- The inboard half of a drone arm's folding joint.
- Datum: x runs outward along the arm's axis, and the vertical M5 pivot stands at x = 0, y = 23.
- Inner arm: an octagon 35 mm across flats, ending at x = -15. It has tapped M3 holes at x = -51 and -22 in its top, bottom and side flats.
- Moving half: a 34 mm round bush on the arm's axis, with a knuckle 34.2 mm high on the pivot. It swings 111 degrees toward +y and carries the +y part of the thread.
- Locking nut: right-hand thread 42 x 6 mm, 1.4 mm deep, up to x = 29, then a cone from 39.2 to 36.6 mm at x = 46. Its mouth stops at x = 10.
- A stowage clip turns on a vertical M4 bolt at x = 0, y = -37.
- Three wires pass along the axis.
- Load: 111 N upward at x = 372.5.
- Wet, with pesticides; 18,000 a year.

Locked, the joint carries 111 N at 372 mm, or 41 N m. So many functions in one piece at 18,000 a year call for a moulding, in PA6-GF30. It is parted through the arm's axis, with cores and slides for the bore and sides; the two bolt holes are drilled afterwards, in line.

An octagonal sleeve with walls of 2 to 2.5 mm laps 51 mm over the arm and takes eight screws. Beyond it, a U-shaped shell opens toward +y so that the bush can swing in, and carries its part of the thread and cone.

The weakest section is the relief behind the thread, where the shell is 2.4 mm thick. With a second moment of about 31,000 mm⁴, 40 N m gives 25 MPa at 19.5 mm. A 1.4 mm blend leads this into the block. Lugs about 4 mm thick hold the pivot above and below. Pockets keep the thick parts near an even wall.

CAD program (CadQuery, mm):

```python
"""Fixed hinge."""

import math
import cadquery as cq

PIVOT_V = 23
CLIP_V = -37
CORE_DRAFT, DRAFT = (math.tan(math.radians(angle)) for angle in (0.6, 1.5))
BODY_BLEND = 1.4
WALL_BLEND = 1
POCKET_BLEND = 0.8
M3_CLEAR = 3.4
TUBE_PLAY = 0.3  # on the diameter, at the tight end of a moulded bore that slides on stock tube or extrusion
ARM_AF = 35
ARM_END = -15
SLEEVE_AF, SLEEVE_START = 40.4, -66
HINGE_SCREWS, PLUG_X, PLUG_D = (-51, -22), -36.5, 13
LUG_OUT = 21.5
LUG_R = 7.5
LUG_BACK = -17
SLOT_START = -9
PIVOT_HOLE = 5.2
CLIP_HOLE = 4.2
SCREW_PAD = 0.8
NUT_GAP = 3
LUG_POCKETS = [[(-14.5, 21), (-7, 23), (-7, 28), (-14.5, 28)], [(-14, 13.5), (-12.5, 11.5), (-5.5, 18.5), (-6.8, 21), (-14, 19)], [(-11, 10), (-6, 4), (-2.2, 16.2), (-4.2, 17.2)],
               [(-3.8, 2), (4.5, 2), (4.5, 16.4), (-0.2, 15.6)]]
BUTT_X = 7
THREAD_END = 29
CONE_END = 46
THREAD_D, THREAD_PITCH, THREAD_DEPTH, THREAD_FLANK, GROOVE_FLOOR = 42, 6, 1.4, 30, 1.6
GROOVE_X, NUT_SEAT = BUTT_X - 0.5, BUTT_X + NUT_GAP  # where the groove starts toward +y, and where the nut's mouth stands as its cone touches
CONE_D = (THREAD_D - 2 * THREAD_DEPTH, 36.6)  # NUT_GAP of further travel closes it by 0.45
SOCKET_SEAT = 17.1
HORN_Y = 6
EAR_R, EAR_Z = 6, (4.2, 10.2)


def polar(radius, angle):
    return radius * math.cos(math.radians(angle)), radius * math.sin(math.radians(angle))


def regular(sides, across_flats):
    """A regular polygon with a flat toward +x."""
    return [polar(across_flats / 2 / math.cos(math.pi / sides), (k + 0.5) * 360 / sides) for k in range(sides)]


def rectangle(x0, x1, y0, y1):
    return [(x0, y0), (x1, y0), (x1, y1), (x0, y1)]


def inset(points, by):
    """An anticlockwise polygon with every side moved inward."""
    corners = [cq.Vector(x, y, 0) for x, y in points]
    inward = [cq.Vector(0, 0, 1).cross(b - a).normalized() for a, b in zip(corners, corners[1:] + corners[:1])]
    return [(c + (m + n) * (by / (1 + m.dot(n)))).toTuple()[:2] for c, m, n in zip(corners, inward[-1:] + inward, inward)]


def stack(*levels, plane="XY"):
    """A solid through polygons with parallel sides, each given as (height, points)."""
    frame = cq.Plane.named(plane)
    rings = [[frame.toWorldCoords((x, y, z)) for x, y in points] for z, points in levels]
    sides = [[a[k - 1], a[k], b[k], b[k - 1]] for a, b in zip(rings, rings[1:]) for k in range(len(a))]
    faces = [cq.Face.makeFromWires(cq.Wire.makePolygon(corners, close=True)) for corners in (rings[0], *sides, rings[-1])]
    return cq.Workplane(obj=cq.Solid.makeSolid(cq.Shell.makeShell(faces)))


def drafted(points, start, end, draft=CORE_DRAFT, plane="XY"):
    """A polygon extruded from start to end, and narrowing on the way."""
    return stack((start, points), (end, inset(points, draft * abs(end - start))), plane=plane)


def parted(points, half, draft=CORE_DRAFT, plane="XY"):
    """A polygon extruded to both sides of a parting line."""
    ends = inset(points, draft * half)
    return stack((-half, ends), (0, points), (half, ends), plane=plane)


def pin(at, way, d, length, draft):
    """A round pin of diameter d at its start, narrowing along way."""
    return cq.Solid.makeCone(d / 2, d / 2 - draft * length, length, cq.Vector(*at), cq.Vector(*way))


def inside_corners(body):
    """The edges at which a solid's flat faces meet in an inside corner."""
    solid = body.solids().val()

    def is_inside_corner(edge):
        middle = edge.positionAt(0.5)
        a, b = (face.normalAt(middle) for face in edge.ancestors(solid, "Face").Faces())
        return math.degrees(a.getAngle(b)) > 20 and solid.isInside(middle + (a - b) * 0.1)

    return body.edges().filter(is_inside_corner)


def thread_grooves(first, last, turns):
    """The groove of the hinge's thread, between two angles from +y about x."""
    floor_r, open_r = THREAD_D / 2 - THREAD_DEPTH, THREAD_D / 2 + 0.5
    floor = GROOVE_FLOOR / 2
    mouth = floor + (open_r - floor_r) * math.tan(math.radians(THREAD_FLANK))
    helix = cq.Wire.makeHelix(THREAD_PITCH, THREAD_PITCH * (last - first) / 360, floor_r)
    groove = (
        cq.Workplane("XZ")
        .polyline([(floor_r, -floor), (open_r, -mouth), (open_r, mouth), (floor_r, floor)])
        .close()
        .sweep(cq.Workplane(obj=helix), isFrenet=True)
        .val()
    )
    along_x = cq.Location(cq.Plane.named("YZ"))
    starts = [GROOVE_X + turn * THREAD_PITCH + THREAD_PITCH * first / 360 for turn in turns]
    return [groove.moved(along_x * cq.Location((0, 0, start), (0, 0, 1), first)) for start in starts]


def lug_outline():
    nose = [(x, PIVOT_V + y) for x, y in (polar(LUG_R, angle) for angle in range(20, 91, 14))]
    return [(LUG_BACK, 12), (LUG_BACK + 11, -4), (LUG_BACK + 11, CLIP_V + EAR_R + 1.5), (BUTT_X, CLIP_V + EAR_R + 1.5), (BUTT_X, PIVOT_V), *nose[1:],
            (LUG_BACK + 3, PIVOT_V + LUG_R), (LUG_BACK, PIVOT_V + LUG_R - 3)]


def arm_room():
    """The hinge's bore for the inner arm, with a land under each row of screws, and the wires' way on."""
    bore = drafted(regular(8, ARM_AF + TUBE_PLAY), ARM_END, SLEEVE_START, -CORE_DRAFT, "YZ").edges("not #X").fillet(WALL_BLEND)
    land = (
        cq.Workplane("XY")
        .box(ARM_END - SLEEVE_START - 4, 6, 1 - TUBE_PLAY / 2, centered=(False, True, False))
        .translate((SLEEVE_START + 4, 0, (ARM_AF + TUBE_PLAY) / 2))
    )
    for k in range(4):
        bore = bore.cut(land.rotate((0, 0, 0), (1, 0, 0), 90 * k))
    return bore.union(drafted(regular(8, ARM_AF - 1.6), ARM_END, SLOT_START, CORE_DRAFT, "YZ"))


def back_pockets():
    """Pockets that lighten the wall between the pivot's lugs, on the +z side; they open toward +y."""
    bore_af = SLEEVE_AF - 1.4
    round_bore = drafted(regular(8, bore_af), LUG_BACK, SLOT_START, 0, "YZ")
    ridge_z = bore_af / 2 * math.tan(math.pi / 8)  # the bore's corner in a pocket's floor stays sharp
    pockets = [drafted(rectangle(LUG_BACK + 2.2, SLOT_START - 2.2, low, high), -PIVOT_V - LUG_R, -9, DRAFT, "XZ").cut(round_bore)
               for low, high in ((1.5, 10.5), (12.5, 18.5))]
    return [pocket.edges("not >Y").filter(lambda edge: abs(edge.Center().z - ridge_z) > 0.01).fillet(POCKET_BLEND) for pocket in pockets]


def u_slot(half, start, end):
    """A round-bottomed slot along x that opens toward +y."""
    mouth, top = half + CORE_DRAFT * 2 * THREAD_D, 2 * THREAD_D
    return (
        cq.Workplane("YZ", origin=(start, 0, 0))
        .moveTo(0, half)
        .threePointArc((-half, 0), (0, -half))
        .lineTo(top, -mouth)
        .lineTo(top, mouth)
        .close()
        .extrude(end - start)
    )


side_face, neck = CLIP_V + EAR_R + 1.5, THREAD_D / 2 - THREAD_DEPTH - 0.1

# The threaded U-shaped shell and the cone beyond it
shell = (
    cq.Workplane("XY")
    .polyline([(BUTT_X - 1, 0), (BUTT_X - 1, THREAD_D / 2), (THREAD_END - 1.5, THREAD_D / 2), (THREAD_END, CONE_D[0] / 2),
               (CONE_END, CONE_D[1] / 2), (CONE_END, 0)])
    .close()
    .revolve(360, (0, 0, 0), (1, 0, 0))
)
for groove in thread_grooves(60, 300, range(4)):
    shell = shell.cut(groove)
relief = (
    cq.Workplane("XY")
    .polyline([(0, neck), (NUT_SEAT - 1, neck), (NUT_SEAT + 1, neck + 3), (0, neck + 3)])
    .close()
    .revolve(360, (0, 0, 0), (1, 0, 0))
)
shell = shell.cut(relief)  # the thread's relief, with room for a blend
shell = shell.cut(
    cq.Workplane("XY")
    .box(2 * CONE_END, THREAD_D - HORN_Y, 2 * THREAD_D, centered=(False, False, True))
    .translate((0, HORN_Y, 0))
)

# A sleeve over the inner arm, with the pivot's lugs
hinge = drafted(regular(8, SLEEVE_AF), SLEEVE_START, BUTT_X - 1, 0, "YZ").union(parted(lug_outline(), LUG_OUT))
hinge = inside_corners(hinge).fillet(POCKET_BLEND)

# The shell's neck blends into the lugs' front
hinge = (
    hinge.union(shell)
    .edges(cq.selectors.BoxSelector(
        (BUTT_X - 0.5, -neck - 0.5, -neck - 0.5), (BUTT_X + 0.5, HORN_Y + 0.5, neck + 0.5), boundingbox=True))
    .fillet(BODY_BLEND)
)

# The clip's ears
ear_r = EAR_R - 0.2
ear = (
    cq.Workplane("XY", origin=(0, CLIP_V, EAR_Z[0]))
    .moveTo(-ear_r, EAR_R + 2.5)
    .lineTo(-ear_r, 0)
    .threePointArc((0, -ear_r), (ear_r, 0))
    .lineTo(ear_r, EAR_R + 2.5)
    .close()
    .extrude(EAR_Z[1] - EAR_Z[0], taper=0.6)
)
hinge = hinge.union(ear).union(ear.mirror("XY"))

# Pads for the plugs and the screws
for side in (1, -1):
    hinge = hinge.union(pin((PLUG_X, 0, side * (SLEEVE_AF / 2 - 1)), (0, 0, side), PLUG_D, 2.2, DRAFT))
    for x in HINGE_SCREWS:
        hinge = hinge.union(pin((x, side * (SLEEVE_AF / 2 - 1), 0), (0, side, 0), 8, 1 + SCREW_PAD, DRAFT))

# Pockets in both sides of the lugs
deep = drafted(rectangle(-3.4, BUTT_X - 2.6, side_face + 2.6, -7), LUG_OUT, 1.3, DRAFT).cut(
    cq.Workplane("YZ", origin=(SLOT_START, 0, 0)).circle(SOCKET_SEAT + 2.5).extrude(CONE_END)
)
for pocket in (deep, *[drafted(corners, LUG_OUT, LUG_OUT - 1.3, DRAFT) for corners in LUG_POCKETS]):
    pocket = pocket.edges("not >Z").fillet(POCKET_BLEND)
    hinge = hinge.cut(pocket).cut(pocket.mirror("XY"))

hinge = hinge.cut(arm_room())
hinge = hinge.cut(u_slot(SOCKET_SEAT, SLOT_START, CONE_END + 1))
for pocket in back_pockets():
    hinge = hinge.cut(pocket).cut(pocket.mirror("XY"))

# Screw holes through all four sides of the sleeve
for plane in ("XY", "XZ"):
    hinge = hinge.cut(
        cq.Workplane(plane)
        .pushPoints([(x, 0) for x in HINGE_SCREWS])
        .circle(M3_CLEAR / 2)
        .extrude(ARM_AF / 2 + 5, both=True)
    )

# The holes for the pivot and the clip
for y, d in ((PIVOT_V, PIVOT_HOLE), (CLIP_V, CLIP_HOLE)):
    hinge = hinge.cut(cq.Workplane("XY").moveTo(0, y).circle(d / 2).extrude(LUG_OUT + 1, both=True))

result = hinge
```
